Inside a hollow slide runs a second, smaller one. We need the fixed stop that the inner slide's buffer hits at full extension. Datum: the inside of the outer slide's 3 mm front wall, and the slide's centre line.

- The free channel on that wall runs from 18 to 38 mm left of the centre line.
- The inner slide's front passes 28 mm from the wall.
- The buffer is 18 mm across. Its axis is 28 mm left of the centre line and 16 mm from the wall, parallel to the travel. It delivers up to 2.4 kN.
- The inner slide extends downward. Its buffer must meet the stop 278 mm above the outer slide's lower end, which is 5 mm past the working stroke.
- Only the outside of the wall can be reached once the slide is assembled.

One goes into each robot, 300 a year.

The buffer covers 7 to 25 mm from the wall, and the inner slide passes at 28 mm. A lug 26 mm high backs the buffer's whole height and leaves 2 mm for the slide. Its 17 mm width sits in the 20 mm channel with 1.5 mm on each side.

The blow lands 16 mm off the wall and tries to tip the lug over its far edge. I make it 28 mm long, with two M5 screws 16 mm apart. The one nearer the buffer then takes 2,400 x 16 x 22 / (22² + 6²) = 1.6 kN of pull, and each carries 1.2 kN of shear.

The threads are blind and in the lug, 10.5 mm deep, so the screws go in from outside the wall. A solid 6061 block milled in two set-ups is enough.

CAD program (CadQuery, mm):

```python
"""Stage lug. x runs from the slide's centre line, y inward from the inside of the front wall, z up from the outer slide's lower end."""

import cadquery as cq

STAGE_STROKE = 400
STAGE_OUT = 125
OVERRUN = 5
PITCH = {3: 0.5, 4: 0.7, 5: 0.8, 6: 1, 8: 1.25, 10: 1.5, 12: 1.75}
CORE = {3: 2.5, 4: 3.3, 5: 4.2, 6: 5, 8: 6.8, 10: 8.5}
BUFFER_H = 18
MIDDLE_Z = 250
MIDDLE_L = 740
INNER_Z = 103
RETRACTED = MIDDLE_Z - INNER_Z - STAGE_OUT  # how far the retracted inner slide stands out of the outer one's lower end
INNER_L = MIDDLE_L + RETRACTED - OVERRUN - BUFFER_H
DRIVER_ARM = 16
STAGE_STOP_X, STAGE_LUG_W, STAGE_LUG_H, STAGE_LUG_L = -28, 17, 26, 28
STAGE_LUG_TOP = INNER_L - DRIVER_ARM - BUFFER_H - RETRACTED - STAGE_STROKE - OVERRUN


def pair(span, middle=0):
    return middle - span / 2, middle + span / 2


STAGE_LUG_HOLES = [(STAGE_STOP_X, z) for z in pair(16, STAGE_LUG_TOP - STAGE_LUG_L / 2)]


def tapped(body, m, places, depth):
    """A blind thread, drilled three pitches deeper."""
    return (
        body.copyWorkplane(cq.Workplane("XZ"))
        .pushPoints(places)
        .circle(m / 2)
        .cutBlind(-depth)
        .pushPoints(places)
        .circle(CORE[m] / 2)
        .cutBlind(-(depth + 3 * PITCH[m]))
    )


def make_stage_lug():
    lug = (
        cq.Workplane("XZ")
        .center(STAGE_STOP_X, STAGE_LUG_TOP - STAGE_LUG_L / 2)
        .rect(STAGE_LUG_W, STAGE_LUG_L)
        .extrude(-STAGE_LUG_H)
        .edges("|Y")
        .fillet(1)
    )
    return tapped(lug, 5, STAGE_LUG_HOLES, 10.5)


result = make_stage_lug()
```
